The door of a fume-tight laboratory chamber needs a seal. A small spring catch on one edge holds the door, and it can spare only a few tens of newtons for squeezing.

- The seal sits on a flat plate on the door, 223 x 357 mm with 42.5 mm corners.
- The shut door leaves 12.8 mm between this plate and a flat steel frame.
- The frame's mouth is 194 x 328 mm with 28 mm corners. Its centre is 1 mm below the plate's centre. The seal must land outside it.
- Six screw heads, 5.7 mm across and 1.7 mm high, stand on the plate 105 mm left and right of its centre, at mid height and 110 mm above and below.
- Thin solvent vapour, including hexane; room temperature to warm.
- 200 a year.

The catch decides the section. A solid silicone band 10 mm wide, squeezed 13.5% round a loop of 1046 mm, would push back with roughly 2 MPa x 0.135 x 10 x 1046 = 2800 N. So the seal is a hollow arch with a 0.6 mm wall, which bends instead of compressing.

It stands 14.8 mm high in the 12.8 mm gap, so the shut door flattens it by 2 mm. Its centreline is 210 x 344 mm, just outside the mouth all round. The hollow is open towards the plate and about 9 mm wide there, so it passes over the six screw heads. A 13 mm foot, 1.2 mm thick, gives the adhesive its area. A 3 mm notch under the foot lets air out as the arch flattens.

The open hollow also suits a plain two-plate mould, with a rib on the core to form it. Silicone is soft enough for so thin an arch. Hexane swells it, so I treat the gasket as replaceable.

The model, in FreeCAD:

```python
"""Door gasket."""

import FreeCAD as App
import Part
from FreeCAD import Vector

T = 1.2
GASKET, GASKET_W, GASKET_H, GASKET_WALL = (210, 344, 36), 10, 14.8, 0.6  # drawn as moulded, though the shut door flattens it by 2

Z = Vector(0, 0, 1)
r = GASKET_W / 2
spring = GASKET_H - r  # height at which the arch starts
dx, dy = GASKET[0] / 2 - GASKET[2], GASKET[1] / 2 - GASKET[2]  # corner centres


def at(x, z):
    return Vector(GASKET[0] / 2 + x, -dy, z)


def leg(side):
    return [at(side * x, z) for x, z in (
        (r, spring),
        (r + 0.2 - 0.2 * T / spring, T),
        ((GASKET_W + 3) / 2, T),
        ((GASKET_W + 3) / 2, 0),
        (r - GASKET_WALL + 0.2, 0),
        (r - GASKET_WALL, spring),
    )]


right, left = leg(1), leg(-1)[::-1]
outer = Part.Arc(left[-1], at(0, GASKET_H), right[0]).toShape()
inner = Part.Arc(right[-1], at(0, GASKET_H - GASKET_WALL), left[0]).toShape()  # hollow, so that the catch can squeeze it
arch = Part.Face(Part.Wire(Part.makePolygon(right).Edges + [inner] + Part.makePolygon(left).Edges + [outer]))

# half of the ring: each straight run is followed by its corner
parts = []
for run, centre in (
    (Vector(0, 2 * dy, 0), Vector(dx, dy, 0)),
    (Vector(-2 * dx, 0, 0), Vector(-dx, dy, 0)),
):
    parts.append(arch.extrude(run))
    arch = arch.translated(run)
    parts.append(arch.revolve(centre, Z, 90))
    arch = arch.rotated(centre, Z, 90)
parts += [p.rotated(Vector(0, 0, 0), Z, 180) for p in parts]
gasket = parts[0].multiFuse(parts[1:]).removeSplitter()

vent = Part.makeBox(3, GASKET[1] / 2, T / 2, Vector(-1.5, GASKET[1] / 2, 0))
gasket = gasket.cut(vent)  # lets the air out of the hollow

result = gasket
Part.show(result)
```
